This part closes the back of a caulking gun's barrel and joins it to the handle. Measure from its flat outer back and the rod's axis.

- A half-round cradle, 34.9 mm in outside radius and 0.9 mm thick, fits inside and ends 5 mm ahead of the back.
- The cartridge, 66 mm across, swings in from above. Its tail then lies 13.5 to 19.5 mm ahead of the back and must stay held.
- The handle's flanges are welded to the back, out to 32 mm radius.
- An 8 mm rod slides through.
- The trigger rests on a 5 mm radius round the back's lower edge.
- A spring (12 mm outside, 9.6 mm inside, about 13 mm long when solid) stands on the back, 13.5 mm above the axis. The plate that squeezes it moves between 25.5 and 17.6 mm behind the back. The spring must not escape.

The barrel pulls with 1,200 N. Outdoor use; 200,000 a year. Welded sheets may differ 3:1 in thickness.

The cup passes 1,200 N from a thin shell to two flanges, so its back works in bending. I make it of 2 mm S355 sheet, 2.2 times the cradle's thickness and so weldable to it. It is drawn in one go, then trimmed and powder coated.

The inside radius is the cradle's 34.9 mm. A depth of 24 mm covers the shortest cartridge's tail by 4.5 mm. The outer corner is the 5 mm that the trigger needs, and its inside curve ends just where the cradle begins.

The rod hole is 8.5 mm, to leave room for the coat.

To hold the spring I lance a tongue from the back instead of adding a pin. It is 7 mm wide, fits inside the coil and stands 14 mm out. That leaves 11.5 mm to the plate at rest, less than the solid spring, so the spring can't slip off. The tongue still ends 3.6 mm short of the plate's foremost position. Hole and tongue both lie in the flat, where drawing doesn't distort them.

The part in FreeCAD (millimetres):

```python
"""Rear cup."""

from math import pi, sqrt
import FreeCAD as App
import Part
from FreeCAD import Vector

BORE = 68
CRADLE_T = 0.9  # the cradle's sheet, spot welded into this cup
CUP_T, CUP_CORNER, CUP_DEPTH = 2, 5, 24
TONGUE_WIDTH, TONGUE_LENGTH, TONGUE_BEND = 7, 14, 3  # runs inside the drive spring and keeps it captive
CRADLE_R = BORE / 2 + CRADLE_T
CUP_R = CRADLE_R + CUP_T
GUIDE_HOLE = 8.5
SPRING_Z = 13.5  # the drive spring lies above the rod, so that the plate goes back square and leaves the rod behind


def rounded_cylinder(radius, length, corner):
    start = Vector(-CUP_DEPTH, 0, 0)
    cylinder = Part.makeCylinder(radius, length, start, Vector(1, 0, 0))
    front_edge = max(cylinder.Edges, key=lambda edge: edge.CenterOfMass.x)
    return cylinder.makeFillet(corner, [front_edge])


def plain_cup():
    outside = rounded_cylinder(CUP_R, CUP_DEPTH, CUP_CORNER)
    inside = rounded_cylinder(CUP_R - CUP_T, CUP_DEPTH - CUP_T, CUP_CORNER - CUP_T)
    hole = Part.makeCylinder(GUIDE_HOLE / 2, CUP_DEPTH, Vector(-CUP_DEPTH, 0, 0), Vector(1, 0, 0))
    return outside.cut(inside).cut(hole)


piece = plain_cup()
root = Vector(-CUP_T / 2, 0, SPRING_Z - TONGUE_BEND)
width = TONGUE_WIDTH
thickness = CUP_T
bend = TONGUE_BEND
height = TONGUE_LENGTH

mid = bend + thickness / 2

slot_length = mid * pi / 2 + height - bend
slot = Part.makeBox(thickness, width, slot_length, root + Vector(-thickness / 2, -width / 2, 0))

outer = bend + thickness
tip = mid + height - bend


def point(x, z):
    return root + Vector(x, -width / 2, z)


outer_arc = Part.Arc(
    point(-thickness / 2, 0),
    point(mid - outer / sqrt(2), outer / sqrt(2)),
    point(mid, outer),
).toShape()
straight = Part.makePolygon([point(mid, outer), point(tip, outer), point(tip, bend), point(mid, bend)])
inner_arc = Part.Arc(
    point(mid, bend),
    point(mid - bend / sqrt(2), bend / sqrt(2)),
    point(thickness / 2, 0),
).toShape()
end = Part.LineSegment(point(thickness / 2, 0), point(-thickness / 2, 0)).toShape()
profile = Part.Wire([outer_arc] + straight.Edges + [inner_arc, end])
tongue = Part.Face(profile).extrude(Vector(0, width, 0))

result = piece.cut(slot).fuse(tongue).removeSplitter()
Part.show(result)
```
